Needed: a carrier that takes the turning half of a rotary union round with the pad frame of a glass lifter. It spans a 315 mm opening in the frame's index plate. Datum is that plate's glass-side face and the opening's centre.

The plate has M8 threads 182 above and below the centre. Two rubber buffers stand on the union, 14 above and below the centre. Their M4 studs stand 10 mm out of the datum plane. The union's drag is at most 5 N m.

Tips of M12 screws stand 0.5 mm proud of the plate. The nearest leave 21 mm free on each side of the centreline, 173 from the centre. Between 50 and 90 from the centre, hoses pass 26 mm either side of the centreline. The glass can come within 36 mm of the face. Forty a year; it works in the open.

The drag is slight, so this is a flat strip that must pass between its neighbours. I cut it by laser from 6061-T6, which suits outdoor use, at 392 long.

Six millimetres follows from the studs: 10 mm of stud passes the bar and still fills a 3.2 mm nut. It also leaves about 30 mm in front for the glass.

The bar is 46 wide in the middle, inside the hoses. That width would run onto the M12 screw tips, so it narrows toward the ends, to 36 at the tips. At the screws it is about 19 mm to each side and clears them by 2.

It has 9 mm holes for the M8 screws and 4.5 mm holes for the studs. The corners are rounded to 10.

CAD program (build123d, mm):

```python
"""Union bar."""

import math
from collections import namedtuple
from build123d import *

RING_BORE = 210
UNION_SCREWS = 14
FRAME_BAR_SCREWS = 182
PORT = 9.73  # G1/8, ISO 228
PITCH = {3: 0.5, 4: 0.7, 5: 0.8, 6: 1, 8: 1.25, 10: 1.5, 12: 1.75, 16: 2, PORT: 0.907}
CLEAR = {3: 3.4, 4: 4.5, 5: 5.5, 6: 6.6, 8: 9, 10: 11, 12: 13, 16: 17}
Z = Vector(0, 0, 1)
SIDES = (-1, 1)
UP = (Align.CENTER, Align.CENTER, Align.MIN)
Bore = namedtuple("Bore", "at along d depth kind pitch", defaults=("drill", None))  # kind: drill, ream, tap or blind tap


def down(points, d, top, kind="drill", depth=None):
    """Holes from the top face of a plate."""
    return [Bore((x, y, top), (0, 0, -1), d, depth or top, kind) for x, y in points]


def tap_drill(bore):
    """Diameter and depth of the hole that a tap follows."""
    pitch = bore.pitch or PITCH[bore.d]
    return round(bore.d - pitch + 0.001, 1), bore.depth + (3 * pitch if bore.kind == "blind tap" else 0)


def drill(bores):
    for bore in bores:
        with Locations(Plane(bore.at, z_dir=bore.along)):
            Cylinder(bore.d / 2, bore.depth, align=UP, mode=Mode.SUBTRACT)
            if bore.kind == "blind tap":
                d, depth = tap_drill(bore)
                Cylinder(d / 2, depth, align=UP, mode=Mode.SUBTRACT)


def belt(*circles):
    """The outline that wraps these (x, y, radius) anticlockwise; a negative radius is a hollow corner."""
    spans = []
    for (x0, y0, r0), (x1, y1, r1) in zip(circles, circles[1:] + circles[:1]):
        a = math.atan2(y1 - y0, x1 - x0) - math.asin((r1 - r0) / math.hypot(x1 - x0, y1 - y0))
        way, out = Vector(math.cos(a), math.sin(a)), Vector(math.sin(a), -math.cos(a))
        spans.append((Vector(x0, y0) + out * r0, Vector(x1, y1) + out * r1, way))
    with BuildSketch(mode=Mode.PRIVATE) as sketch:
        with BuildLine():
            for (start, end, way), following in zip(spans, spans[1:] + spans[:1]):
                Line(start, end)
                if (following[0] - end).length > 1e-6:
                    TangentArc(end, following[0], tangent=way)
        make_face()
    return sketch.sketch


def outline(*corners):
    """The polygon through these (x, y, corner radius), anticlockwise."""
    circles = []
    for before, (x, y, r), after in zip(corners[-1:] + corners[:-1], corners, corners[1:] + corners[:1]):
        a, b = (Vector(*before[:2]) - Vector(x, y)).normalized(), (Vector(*after[:2]) - Vector(x, y)).normalized()
        centre = Vector(x, y) + (a + b).normalized() * (r / math.sin(math.radians(a.get_angle(b)) / 2))
        circles.append((centre.X, centre.Y, math.copysign(r, b.cross(a).Z)))
    return belt(*circles)


def symmetric(*corners):
    """An outline from its right half, given from the bottom up."""
    return outline(*corners, *[(-x, y, r) for x, y, r in corners[::-1]])


def plate(sketch, t, bores=()):
    with BuildPart() as part:
        extrude(sketch, amount=t, dir=Z)
        drill(bores)
    return part.part


UNION_BAR_T = 6
UNION_BAR_BORES = down([(0, s * FRAME_BAR_SCREWS) for s in SIDES], CLEAR[8], UNION_BAR_T) + down([(0, s * UNION_SCREWS) for s in SIDES], CLEAR[4], UNION_BAR_T)

end, waist = FRAME_BAR_SCREWS + 14, RING_BORE / 2  # its ends pass between the tips of the ring's screws

result = plate(symmetric((18, -end, 10), (23, -waist, 50), (23, waist, 50), (18, end, 10)), UNION_BAR_T, UNION_BAR_BORES)
```
